Inside the nodding head of a small robot, a micro servo needs a mount on the plate behind the face. Datum: middle of the face, x to the side, y back, z up.

The servo turns about an axis along x at y 23.1, z -11.3. Its body, 22.8 high and 12.2 deep, is centred at z -6 and runs outward from x 22.5 to 38.4. The undersides of its ears lie at x 22.5, with holes at z 7.9 and z -19.9. The lead leaves the body's lower end at x 34.5 and carries a plug.

The plate offers two seats at y 14.4 with bores at x 31.5, z ±22.5, and pegs of 1.8, 1.8 high, at x 26.5, z ±22.5. Plugs of a circuit board begin at y 37.

The servo stalls at 180 N mm, and a fall puts about 100 N on the mount. We build 5,000 a year.

The lead decides the shape: it leaves the end of the body, so it would jam at the edge of a closed window as the servo slides through. So the wall is a fork, open to the back, and the servo slides in from there with 0.2 of room at each end. Chamfers at the mouth guide it.

The wall is 2 mm thick and stands across the tilt axis with its face at x 22.5, where the servo's ears lie. Bosses 6.5 deep take the two screws. They are 27.8 apart, so stall puts only 180 / 27.8 = 6.5 N on each. A strip along the front edge ties the fork's prongs.

Two feet, 8 wide, reach outward to the plate's seats, each stiffened by a rib up to the wall. Holes of 1.95 on the 1.8 pegs fix the position, so the screws only clamp.

It is moulded in PC-ABS for the falls, drawn along the tilt axis. The holes in the feet lie across that pull, so a slide carries their pins.

The part in FreeCAD (millimetres):

```python
"""Servo bracket. The servo slides into its fork from behind, so that its lead passes no wall."""

import math
import FreeCAD as App
import Part
from FreeCAD import Vector

SLOPE = math.tan(math.radians(0.7))  # draft of feet, ribs, strip and bosses; the bores are straight
POST, PILOT, CLEAR = 4.2, 1.6, 2.3  # for thread-forming screws of 2
NECK_W = 15
PIVOT_Y, PIVOT_DROP = 23.1, 11.3  # the tilt axis in the head
FOOT_X, FOOT_Z, FOOT_Y, FOOT_W, BRACKET_T, BRACKET_BACK = 31.5, 22.5, 14.4, 8, 2, 34
DOWEL_X = 26.5
DOWEL_HOLE = 1.95
SERVO_L = 22.8
SERVO_W = 12.2
SERVO_HOLES = (-19.2, 8.6)
SERVO_AXIS = 6.1
HORN_TOP = 15
SERVO_X = NECK_W / 2 + HORN_TOP


def pin(d, tip, root, slope=SLOPE):
    """A boss or a core pin, d across at its tip and drafted toward its root."""
    way = Vector(*root) - Vector(*tip)
    return Part.makeCone(d / 2, d / 2 + slope * way.Length, way.Length, Vector(*tip), way)


def rod(d, start, end):
    way = Vector(*end) - Vector(*start)
    return Part.makeCylinder(d / 2, way.Length, Vector(*start), way)


def slab(x, y, z, tip=None, slope=SLOPE):
    """A box between pairs of coordinates; with tip ("+z", "-y", ...) it has that size at that end and is drafted toward the other."""
    spans = [sorted(x), sorted(y), sorted(z)]
    if not tip:
        return Part.makeBox(*(b - a for a, b in spans), Vector(*(a for a, b in spans)))
    k = "xyz".index(tip[1])
    ends, (u, v) = spans[k][::-1 if tip[0] == "+" else 1], [s for i, s in enumerate(spans) if i != k]
    rims = []
    for level, more in zip(ends, (0, slope * abs(ends[1] - ends[0]))):
        corners = [[u[0] - more, v[0] - more], [u[1] + more, v[0] - more], [u[1] + more, v[1] + more], [u[0] - more, v[1] + more]]
        points = [Vector(*c[:k], level, *c[k:]) for c in corners]
        rims.append(Part.makePolygon(points + points[:1]))
    return Part.makeLoft(rims, True, True)


def around(middle, width):
    return middle - width / 2, middle + width / 2


def bracket(x, side):
    """A wall across the tilt axis with its face at x, and two ribbed feet that reach to that side."""
    edge, end, tip = FOOT_Z + FOOT_W / 2 + 0.8, side * (FOOT_X + 3.5), "+x" if side > 0 else "-x"
    outline = [(FOOT_Y, -edge), (BRACKET_BACK - 6, -edge), (BRACKET_BACK, -edge + 6), (BRACKET_BACK, edge - 12), (BRACKET_BACK - 10, edge), (FOOT_Y, edge)]
    points = [Vector(x, y, z) for y, z in outline]
    wall = Part.Face(Part.makePolygon(points + points[:1])).extrude(Vector(side * BRACKET_T, 0, 0))
    feet, holes = [], []
    for t in (-1, 1):
        reach = (x + side, end)
        feet.append(slab(reach, (FOOT_Y - 1, FOOT_Y + BRACKET_T), around(t * FOOT_Z, FOOT_W), tip).common(slab((-50, 50), (FOOT_Y, 50), (-50, 50))))
        feet.append(slab(reach, (FOOT_Y + 1, FOOT_Y + 8.6), around(t * (FOOT_Z + FOOT_W / 2 - 0.4), 1.5), tip))
        holes.append(rod(CLEAR, (side * FOOT_X, FOOT_Y - 1, t * FOOT_Z), (side * FOOT_X, FOOT_Y + 3, t * FOOT_Z)))
    return wall.fuse(feet).removeSplitter().cut(holes)


SERVO_SCREWS = [-PIVOT_DROP - along for along in SERVO_HOLES]

low, high = around(-PIVOT_DROP - SERVO_AXIS + SERVO_L / 2, SERVO_L + 0.4)
part = bracket(SERVO_X, 1)
strip = slab((SERVO_X + 1, SERVO_X + 6.5), (FOOT_Y - 1, FOOT_Y + BRACKET_T), around(0, 2 * FOOT_Z - FOOT_W + 2), "+x").common(slab((0, 50), (FOOT_Y, 50), (-50, 50)))  # ties the fork's prongs
bosses = [pin(POST, (SERVO_X + 6.5, PIVOT_Y, z), (SERVO_X + 1, PIVOT_Y, z)) for z in SERVO_SCREWS]
part = part.fuse([strip] + bosses).removeSplitter()
part = part.cut(slab((SERVO_X - 1, SERVO_X + 8), (PIVOT_Y - SERVO_W / 2 - 0.2, BRACKET_BACK + 1), (low, high)))
mouth = [e for e in part.Edges if abs(e.CenterOfMass.y - BRACKET_BACK) < 0.01 and low - 0.1 < e.CenterOfMass.z < high + 0.1]
part = part.makeChamfer(0.8, mouth)
part = part.cut([rod(PILOT, (SERVO_X, PIVOT_Y, z), (SERVO_X + 7, PIVOT_Y, z)) for z in SERVO_SCREWS])
part = part.cut([rod(DOWEL_HOLE, (DOWEL_X, FOOT_Y - 1, z), (DOWEL_X, FOOT_Y + 3, z)) for z in (-FOOT_Z, FOOT_Z)])

result = part.removeSplitter()
Part.show(result)
```
